Design the shaft on which a drone's outrunner motor turns, at up to 4,130 rpm in spray and dust. Measured up from the underside of the lower bearing, two bearings of 12 x 24 x 6 mm lie at 0 to 6 and 21 to 27 mm, and the rotor's bell, bored 11.97 mm, at 27 to 38 mm. Above that the propeller's hub has a 16 mm bore that must be centred. Below the lower bearing 4.4 mm are free. The propeller is screwed to the bell, so torque doesn't pass through the shaft, but its 147 N of lift must go from the bell to the lower bearing's inner ring. Yearly need: 2,000.

Lift is the main load, and it runs from top to bottom. A 3 mm head on the bell takes it in, and a circlip under the lower bearing hands it to the inner ring. The 1.1 mm groove is 11.5 mm across; over the ring of metal left there the stress is 147 / 54 = 2.7 MPa.

The head is 15.96 mm across, so it also centres the hub with 0.04 mm of play. The bell is a press fit, 0.03 mm tight on the 12 mm shaft.

I turn it from 420 stainless, which resists the spray and can be hardened. At 50 HRC the seats aren't scored when rings are pressed on, and grinding then brings them to size. But a wheel can't grind a sharp corner under the head, and the radius that it leaves would hold the head off the bell. So the wheel runs out into a relief groove there, 2 mm wide and 0.3 mm deep. The bell still grips the shaft over 9 of its 11 mm.

An 8 mm bore from below saves about 15 g. It stops 7 mm short of the top, so no water gets down through the shaft to the bearings.

The part in CadQuery (millimetres):

```python
"""Motor shaft. The underside of the lower bearing lies on z = 10, and the head is on top."""

import cadquery as cq

POD_TOP = 8
SHAFT_D = 12
BEARING_Z = (10, 31)
BELL_Z = (41, 48)
SHAFT_HEAD = (16, 3)
SHAFT_BORE = (8, 44)

CLIP_GROOVE = (11.5, BEARING_Z[0] - 1.1)  # DIN 471 12 x 1
HEAD_RELIEF = (2, 0.3)  # the grinding wheel runs out here, under the head: width and depth
SHAFT_FOOT, SHAFT_TOP = POD_TOP - 1.5, BELL_Z[1] + SHAFT_HEAD[1]

r, (groove, low), (wide, deep), head = SHAFT_D / 2, CLIP_GROOVE, HEAD_RELIEF, SHAFT_HEAD[0] / 2 - 0.02
shaft = (
    cq.Workplane("XZ")
    .polyline([
        (0, SHAFT_FOOT), (r - 0.5, SHAFT_FOOT), (r, SHAFT_FOOT + 0.8),
        (r, low), (groove / 2, low), (groove / 2, BEARING_Z[0]), (r, BEARING_Z[0]),
        (r, BELL_Z[1] - wide), (r - deep, BELL_Z[1] - wide), (r - deep, BELL_Z[1]),
        (head, BELL_Z[1]), (head, SHAFT_TOP - 0.5), (head - 0.5, SHAFT_TOP), (0, SHAFT_TOP),
    ])
    .close()
    .revolve(360, (0, 0, 0), (0, 1, 0))
)
bore = (
    cq.Workplane("XY", origin=(0, 0, SHAFT_FOOT))
    .circle(SHAFT_BORE[0] / 2)
    .extrude(SHAFT_BORE[1] - SHAFT_FOOT)
)

result = shaft.cut(bore)
```
